- Slowly turning tray that hands apples from a filler down into a wooden bin, and lays them in a ring.
- Datum: on the underside of the tray's floor, square through the sheet from where the upright drive axis meets its top.
- Drive hub: an 82 mm round foot on the floor, with four M5 on a 64 mm circle, at 45° to the tray's fall. It tilts the tray by 25°; an apple rolls off at 22° or more.
- A 10 mm foam lining covers the floor.
- A bar 336 mm long carries a strip curtain that brakes the fruit. Its end bolts, M5, lie 150 mm downhill of the axis and 130 mm above the floor's underside, square to it.
- Fruit already laid starts 300 mm from the axis; nothing hard may reach it.
- Apples of 65 to 85 mm arrive one by one from a chute 106 mm wide inside. Its middle passes 110 mm to one side of the axis, and its lowest edge lies about 125 mm above the datum. The tray makes 6 turns a minute.
- Three a year.

Loads are trifling, so shape rules. The tray is one sheet of 2 mm 5052, cut and folded: a floor 340 mm wide, from 200 mm uphill of the axis to 220 mm downhill, with sides and tail turned up and the lower end open.

The sides' sloping front edges are the furthest hard points. Tilted by 25°, they stand almost upright and pass about 270 mm from the axis, inside the ring of laid fruit. At the open end the sides fall to half height.

The sides are 45 mm high, which leaves 33 mm above the foam to keep an apple on the tray. At the curtain each side rises into an ear 145 mm high, with the bar's bolt hole in it. The ears stand 336 mm apart inside, just the bar's length, so no extra bracket is needed.

The tail stands 200 mm uphill of the axis, to catch every apple. Tilted, its bare top edge passes about 168 mm from the axis, beyond the chute's wall at 110 + 53 = 163 mm. With a tail 165 mm uphill and 45 mm high, that edge would pass about 130 mm from the axis, yet apples come down 110 mm from it. An 85 mm apple would overhang it by 110 + 42.5 - 130 = 22 mm and knock on it, and a small one beside the chute's wall could tip outside.

The tail is only 30 mm high, and the sides slope down to it over their last 35 mm. So it passes 112 mm above the datum, 13 mm under the chute; at 45 mm high it would reach 125 mm and touch. The 18 mm left above the foam are enough, as apples roll away from the tail.

The foam's designer is asked to lengthen the lining by 35 mm, to 195 mm uphill of the axis, so that it covers the floor up to the tail.

Four 5.5 mm holes match the hub.

CAD program (CadQuery, mm):

```python
"""Spreader. A tray that turns under the filler's outlet, and lays the fruit in a ring round the bin's middle.
Its metal stays inside that ring, and starts a fruit's height above the bin's floor.
Drawn with its floor level and x downhill; the hub tilts it by 25 degrees."""

import cadquery as cq

BEND_R = {1.5: 2, 2: 2, 3: 4, 4: 5, 5: 8, 6: 9, 10: 12}  # inside radius by thickness
CLEAR = {2: 2.4, 3: 3.4, 4: 4.5, 5: 5.5, 6: 6.6, 8: 9, 10: 11, 12: 13.5, 14: 15, 16: 16.5}
PANEL_T = 2
SPREADER_W = 340
SPREADER_WALL = 45
SPREADER_TAIL = 200
SPREADER_TAIL_WALL = 30  # passes under the chute
SPREADER_NOSE = 220
CURTAIN_AT = (150, 130)
SPREADER_SCREWS = 64

half, (ear, high) = SPREADER_W / 2, CURTAIN_AT
inside = BEND_R[PANEL_T]
outside = inside + PANEL_T

# Floor and side walls, bent from one sheet
tray = (
    cq.Workplane("YZ", origin=(5 - SPREADER_TAIL, 0, 0))
    .polyline([
        (-half, high + 15), (-half, 0), (half, 0), (half, high + 15),
        (half - PANEL_T, high + 15), (half - PANEL_T, PANEL_T),
        (PANEL_T - half, PANEL_T), (PANEL_T - half, high + 15),
    ])
    .close()
    .extrude(SPREADER_TAIL + SPREADER_NOSE - 5)
)
tray = tray.edges("|X").edges(">>Z[1]").fillet(inside)
tray = tray.edges("|X").edges("<Z").fillet(outside)

# Side view of the walls; a third number at a corner is its radius
corners = [
    (-SPREADER_TAIL, 0, 0),
    (SPREADER_NOSE, 0, 0),
    (SPREADER_NOSE, SPREADER_WALL / 2, 10),
    (ear + 15, high + 15, 10),
    (ear - 15, high + 15, 10),
    (ear - 70, SPREADER_WALL, 20),
    (35 - SPREADER_TAIL, SPREADER_WALL, 20),
    (-SPREADER_TAIL, SPREADER_TAIL_WALL, 0),
]
walls = cq.Workplane("XZ").polyline([c[:2] for c in corners]).close().extrude(half, both=True)
for x, z, radius in corners:
    if radius:
        walls = walls.edges("|Y").edges(cq.selectors.NearestToPointSelector((x, 0, z))).fillet(radius)

# Tail wall, bent up from the floor
tail = (
    cq.Workplane("XZ")
    .polyline([
        (-SPREADER_TAIL, SPREADER_TAIL_WALL), (-SPREADER_TAIL, 0), (0, 0), (0, PANEL_T),
        (PANEL_T - SPREADER_TAIL, PANEL_T), (PANEL_T - SPREADER_TAIL, SPREADER_TAIL_WALL),
    ])
    .close()
    .extrude(half - 5, both=True)
)
for x, z, radius in [(PANEL_T - SPREADER_TAIL, PANEL_T, inside), (-SPREADER_TAIL, 0, outside)]:
    tail = tail.edges("|Y").edges(cq.selectors.NearestToPointSelector((x, 0, z))).fillet(radius)

screws = cq.Workplane("XY").polarArray(SPREADER_SCREWS / 2, 45, 360, 4).circle(CLEAR[5] / 2).extrude(PANEL_T)
curtain = cq.Workplane("XZ").moveTo(*CURTAIN_AT).circle(CLEAR[5] / 2).extrude(half, both=True)

result = tray.intersect(walls).union(tail).cut(screws).cut(curtain)
```
